A thigh strap closes through a wire loop, and this piece ties that loop to the knee cuff of a prosthetic leg while letting the strap find its own angle. From the 4 mm rivet on which it turns, the strap's line passes 9.5 mm to one side; on that line a folded webbing, 25 mm wide and turned 10° from it toward the rivet's side, is sewn on from 16 mm to about 40 mm out and holds the loop, which is 32.5 mm wide overall and whose far bar ends about 65 mm out. The pull is up to 60 N, the metal loop must not press on the thigh, sweat and daily flexing are normal, and the year's need is 300.

The piece must fold with the thigh yet hold a rivet, so it is cut from 3 mm leather.

A round eye, 25 mm across, surrounds a 4.3 mm rivet hole. Beside the hole the pull gives 60 N / ((25 − 4.3) × 3) = 1 MPa. The rivet presses on the hole's edge with 60 N / (4 × 3) = 5 MPa, about a quarter of the 20 MPa at which strap leather tears, so the hole should hold, though sweat and daily pull may draw it slightly oval. A short slanting neck brings the leather from the rivet over to the strap's line, 9.5 mm away, without a sharp inner corner: both knees are rounded to 8 mm.

From there it sets out at 25 mm, the width of the webbing, and goes on to 72 mm, past the loop's far bar, so that its thickness holds the metal off the thigh. At 25 mm all the way it would do so only in part: the loop's end on the rivet's side reaches 24 mm from the strap's line, so it would stand about 11 mm beyond the leather and could press on the thigh. The webbing's 10° turn would also carry its edge 3 mm off the leather where the seam ends, and one corner of the seam with it. So the edge on that side slopes out from 12.5 mm off the strap's line at 34 mm out to 26 mm off it at 48 mm out, and stays there to the end, 2 mm past the loop. Both corners of the slope are rounded to 8 mm like the knees. The whole seam now lies on leather, its corner just under 2 mm from the edge; only the webbing's own soft edge still overhangs, by up to about 2 mm, short of the slope. Begun nearer the eye, the wider leather would reach the place where its two folds cross, and pucker. The end corners are rounded to 8 mm against curling.

As it hangs, the leather takes one tight fold near the eye and a slight one further out.

The model, in FreeCAD:

```python
"""Inner tab. The origin lies on the strap's line, abreast of the rivet, whose hole is at (0, -9.5)."""

import math
import FreeCAD as App
import Part
from FreeCAD import Vector

RIVET_HOLE = 4.3
TAPE_WIDTH = 25
TAB_THICKNESS, TAB_LENGTH, TAB_KNEE, TAB_OFFSET, TAB_CORNER = 3, 72, 12, 9.5, 8
GUARD_FROM, GUARD_TO, GUARD_REACH = 34, 48, 26  # the slope starts just past the place where the folds cross; the loop's end reaches 24
INNER_TAB_BENDS = [(14, 45, -89, 5), (37, -14, -24, 6)]


def bend_line(bend):
    """The frame at the start of a bend, x square to its line, and the length of blank that the bend takes."""
    at, skew, angle, radius = bend
    length = radius * math.radians(abs(angle))
    turn = App.Rotation(Vector(0, 0, 1), skew)
    return App.Placement(Vector(at, 0, 0) + turn.multVec(Vector(-length / 2, 0, 0)), turn), length


def drape(bends, x, y):
    """The move that brings the blank at (x, y) to where it lies after the bends."""
    move = App.Placement()
    for bend in bends:
        line, length = bend_line(bend)
        taken = min(line.inverse().multVec(Vector(x, y, 0)).x, length)
        radius = math.copysign(bend[3], bend[2])
        if taken > 0:
            turn = App.Rotation(Vector(0, 1, 0), -math.degrees(taken / radius))
            roll = App.Placement(Vector(-taken, 0, 0), turn, Vector(taken, 0, radius))
            move = move * line * roll * line.inverse()
    return move


def on(bends, x, y, above=0.0):
    return drape(bends, x, y) * App.Placement(Vector(x, y, above), App.Rotation())


def tab_blank(side):
    """A strap tab: a round eye on a neck that leaves the strap's line toward that side, and a guard under the loop, along the edge at -y."""
    eye, half = Vector(0, side * TAB_OFFSET, 0), TAPE_WIDTH / 2
    neck = (Vector(TAB_KNEE, 0, 0) - eye).normalize()
    across = Vector(-neck.y, neck.x, 0) * half
    knee = Vector((across.x * half) / (across.y + half), half, 0)
    knees = [Vector(TAB_KNEE, 0, 0) + knee, Vector(TAB_KNEE, 0, 0) - knee]
    guard = [Vector(GUARD_TO, -GUARD_REACH, 0), Vector(GUARD_FROM, -half, 0)]
    points = [eye + across, knees[0], Vector(TAB_LENGTH, half, 0), Vector(TAB_LENGTH, -GUARD_REACH, 0), *guard, knees[1], eye - across]

    # every corner between the two ends of the eye's arc is rounded
    edges, start = [], points[0]
    for before, corner, after in zip(points, points[1:], points[2:]):
        back, ahead = (before - corner).normalize(), (after - corner).normalize()
        half_angle = back.getAngle(ahead) / 2
        setback = TAB_CORNER / math.tan(half_angle)
        middle = corner + (back + ahead).normalize() * (TAB_CORNER / math.sin(half_angle) - TAB_CORNER)
        first, last = corner + back * setback, corner + ahead * setback
        edges.append(Part.LineSegment(start, first).toShape())
        edges.append(Part.Arc(first, middle, last).toShape())
        start = last
    edges.append(Part.LineSegment(start, eye - across).toShape())
    edges.append(Part.Arc(eye - across, eye - neck * half, eye + across).toShape())
    return Part.Face(Part.Wire(edges))


def tab_punches(side):
    return [(0, side * TAB_OFFSET, RIVET_HOLE)]


thickness = TAB_THICKNESS
bends = INNER_TAB_BENDS
holes = tab_punches(-1)

face, reach = tab_blank(-1), 100
zones = [bend_line(bend) for bend in bends]
panels = face.cut([Part.makePlane(length, 2 * reach, Vector(0, -reach, 0)).transformed(line.toMatrix()) for line, length in zones])

solids = []
for p in panels.Faces:
    panel = p.translated(Vector(0, 0, -thickness / 2)).extrude(Vector(0, 0, thickness))
    solids.append(panel.transformed(drape(bends, p.CenterOfMass.x, p.CenterOfMass.y).toMatrix()))

up = Vector(0, 0, thickness / 2)
for bend, (line, length) in zip(bends, zones):
    count, sections = max(6, round(abs(bend[2]) / 10), round(length / 2)), []
    for k in range(count + 1):
        x = length * k / count
        chord = face.common(Part.makeLine(line.multVec(Vector(x, -reach, 0)), line.multVec(Vector(x, reach, 0)))).Edges[0]
        a, b = sorted([v.Point for v in chord.Vertexes], key=lambda p: line.inverse().multVec(p).y)
        section = Part.makePolygon([a - up, b - up, b + up, a + up, a - up])
        sections.append(section.transformed(drape(bends, a.x, a.y).toMatrix()))
    solids.append(Part.makeLoft(sections, True))

piece = solids[0].multiFuse(solids[1:], 1e-4).removeSplitter()
for x, y, d in holes:
    punch = Part.makeCylinder(d / 2, 2 * thickness)
    piece = piece.cut(punch.transformed(on(bends, x, y, -thickness).toMatrix()))

result = piece
Part.show(result)
```
